When a robot's swivel runs past its range, a swinging lever catches it. This part is the lever's pivot, fixed in the robot's cast foot.

Take the foot's top face as zero. Below it is a hole Ø45, 61 mm deep, with an M12 thread 22 mm deep in its floor. The lever lies on the face: 30 mm thick, with an eye of Ø50. It must swing 24.5° each way by hand force and must not lift off.

In normal use there is hardly any load. In a runaway the lever pushes sideways with 220 kN, once, and the pivot has to hold. Splashes and dust reach it. The lever must be replaceable from above. 1,500 a year.

220 kN would shear an M12 screw at once, so the bush itself must carry the blow into the casting. I turn it from 42CrMo4 bar with a spigot of Ø45 × 60 that fills the hole. The screw only holds it down.

The blow acts 15 mm above the face. At the spigot's root that gives 220,000 × 15 / 8,850 mm³ = 373 MPa of bending and about 150 MPa of mean shear, which asks for a heat-treated alloy steel.

The journal is 49.9 mm for the 50 mm eye and 30.5 mm long, so the 30 mm lever stays free when the screw is tight. A Ø64 head keeps the lever down. The M12 head sits in a 15 mm deep counterbore. Zinc plating keeps rust out of the pivot.

CAD program (CadQuery, mm):

```python
"""Stop bush."""

import cadquery as cq

FIT = 0.04  # off a pilot or a sliding seat
CLEARANCE = {3: 3.4, 4: 4.5, 5: 5.5, 6: 6.6, 8: 9, 10: 11, 12: 13.5, 14: 15.5, 16: 17.5}
COUNTERBORE = {4: 8, 5: 10, 6: 11, 8: 15, 10: 18, 12: 20, 14: 24}
SIZE = 0.5  # chamfer on each square outer corner

STOP_LEVER_T = 30
STOP_JOURNAL = 50
STOP_SPIGOT = (45, 60)  # carries the lever's blow into the base

STOP_HEAD_Z = 20

STOP_TOP = STOP_LEVER_T + 5

spigot = (
    cq.Workplane("XY", origin=(0, 0, -STOP_SPIGOT[1]))
    .circle((STOP_SPIGOT[0] - FIT) / 2)
    .extrude(STOP_SPIGOT[1])
    .faces("<Z")
    .edges()
    .chamfer(SIZE)
)
journal = (
    cq.Workplane("XY")
    .circle((STOP_JOURNAL - 0.1) / 2)
    .extrude(STOP_LEVER_T + 0.5)
    .faces("<Z")
    .edges()
    .chamfer(SIZE)
)
head = (
    cq.Workplane("XY", origin=(0, 0, STOP_LEVER_T + 0.5))
    .circle((STOP_JOURNAL + 14) / 2)
    .extrude(STOP_TOP - STOP_LEVER_T - 0.5)
    .faces("<Z or >Z")
    .edges()
    .chamfer(SIZE)
)

bush = (
    spigot.union(journal)
    .union(head)
    .copyWorkplane(cq.Workplane("XY", origin=(0, 0, STOP_TOP)))
    .cboreHole(CLEARANCE[12], COUNTERBORE[12], STOP_TOP - STOP_HEAD_Z)
)

# both ends of the bore, then the mouth of the counterbore
bush = bush.edges("%CIRCLE").edges(cq.selectors.RadiusNthSelector(0)).chamfer(SIZE)
result = bush.faces(">Z").edges(cq.selectors.RadiusNthSelector(0)).chamfer(SIZE)
```
